Each side of a miniature gripper's slide needs a fixed track for twelve steel rollers, 1.5 mm in diameter and 2 mm long, which makes 2,000 tracks a year. The track lies in a groove of the aluminium body with a round root of 1.75 mm radius; from the centre of that root, the rollers run on two planes that meet 1.03 mm in front at 105°, covering 0.25 to 2.25 mm from where the planes meet. The groove's wall leans slightly when a screw presses it toward the rollers. Screw heads close the channel's ends, 24.9 mm apart. Each roller is preloaded with 40 N, and the worst one carries 150 N.

A round back answers the leaning wall: the track turns in its groove until the rollers bear along their whole length. So the piece starts as 100Cr6 rod, slightly thicker than 3.5 mm, and gets two flanks.

150 N over 1.8 mm of roller gives about 2,000 MPa, which calls for a fully hard surface, so the rod is hardened right through and ground round to 3.5 mm while it is still whole. Both flanks are then ground into it, 0.93 mm deep; they leave less than half of the round, too little to grind or measure a diameter on. The flanks would meet in a sharp ridge. A flat 0.9 mm from the axis removes it, and reaches only 0.21 mm down each flank, short of the rollers. On the other side the flanks run out at 2.17 mm, enough for the rollers' contact inside their end chamfers. The length of 24.7 mm leaves 0.1 mm to the screw head at either end, and chamfers of 0.2 mm help the rod into its groove. Both ends are alike, so it can go in either way.

The part in FreeCAD (millimetres):

```python
"""Way. A round rod along x, with two flanks for the rollers; its ridge points to -y."""

from math import cos, radians, tan
import FreeCAD as App
import Part
from FreeCAD import Vector

EDGE = 0.2
CHANNEL_W = 6
VEE = 105
FLANK = 90 - VEE / 2
SLOPE = tan(radians(FLANK))
SEAT_W, SEAT_R = 7.6, 1.75  # each way's round back lies in the root of its seat, and turns there to suit the rollers as the wall leans
SEAT_APEX = CHANNEL_W / 2 + SEAT_W / 2 * SLOPE
SEAT_Y = SEAT_APEX - SEAT_R / cos(radians(FLANK))
SEAT_EASE = 0.02  # behind each way as cut: room to slide the rollers in; the screw that presses the wall then takes it up
JAW_W = 5.69
TRACK_W = 5.4
TRACK_APEX = JAW_W / 2 - TRACK_W / 2 * SLOPE
ROLLER_D = 1.5
TRACK_GAP = ROLLER_D - 0.001  # under the preload of 40 N a roller
RIDGE_Y = TRACK_APEX + TRACK_GAP / cos(radians(FLANK))
WAY_D, WAY_L, WAY_Y = 2 * SEAT_R, 24.7, SEAT_Y - SEAT_EASE
WAY_RIDGE, WAY_FRONT = WAY_Y - RIDGE_Y, 0.9  # from the rod's axis: where its flanks would meet, and the flat there

way = Part.makeCylinder(WAY_D / 2, WAY_L, Vector(-WAY_L / 2, 0, 0), Vector(1, 0, 0))
way = way.makeChamfer(EDGE, [e for e in way.Edges if isinstance(e.Curve, Part.Circle)])

front, back = (WAY_RIDGE - WAY_FRONT) / SLOPE, (WAY_RIDGE + WAY_D) / SLOPE
profile = Part.makePolygon([
    Vector(-WAY_L, -WAY_FRONT, front),
    Vector(-WAY_L, -WAY_FRONT, -front),
    Vector(-WAY_L, WAY_D, -back),
    Vector(-WAY_L, WAY_D, back),
    Vector(-WAY_L, -WAY_FRONT, front),
])
way = way.common(Part.Face(profile).extrude(Vector(2 * WAY_L, 0, 0)))

result = way
Part.show(result)
```
